A 30 mm tow pin slides up and down through a housing in a vehicle's deck. At the housing's top sit a bronze guide, 47 mm across, and in it a scraper ring, 40 mm outside. The moving pin drags both upwards, and something must keep them in.

Datum: the pin's axis and the housing's top face, which is 88 mm across; the guide ends 0.2 mm below it. The deck is 8 mm above that face, and nothing may stand higher, as carts pass over. The deck's opening is 92 mm wide. Four M6 screws on a 72 mm circle, at 45 degrees to the travel, go down through housing and part into the plate below. They also hold the housing against the cart's pull of 900 N, which loads the worst screw with about 320 N.

Dirt falls on it. 300 a year.

The part is a plain ring, so I laser cut it from 8 mm S235 plate, which brings its top level with the deck.

The hole is 32 mm. That leaves 1 mm round the pin, so the ring never guides it, yet it covers the scraper and the bronze guide and stops both from riding up. The outside is 88 mm like the housing, with 2 mm of gap to the deck's opening.

The four screws are countersunk, as nothing may stand proud. An M6 cone goes 3.4 mm deep and leaves 4.6 mm of straight hole beneath it. The heads are 13.4 mm across on the 72 mm circle and stay 1.3 mm inside the rim. The screws press the cap on the housing, so the same four hold cap, guide and housing, and 320 N is little for an M6.

The model, in CadQuery:

```python
"""Pin cap."""

import cadquery as cq

BARREL_FLANGE = 88
BARREL_PCD = 72
CAP_T, CAP_HOLE = 8, 32
CLEAR = {3: 3.4, 4: 4.5, 5: 5.5, 6: 6.6, 8: 9, 10: 11}
SUNK = 2.24  # ISO 10642: the head over the thread's diameter

result = (
    cq.Workplane("XY")
    .circle(BARREL_FLANGE / 2)
    .circle(CAP_HOLE / 2)
    .extrude(CAP_T)
    .faces(">Z")
    .workplane(origin=(0, 0, CAP_T))
    .polarArray(BARREL_PCD / 2, 45, 360, 4)
    .cskHole(CLEAR[6], SUNK * 6, 90)
)
```
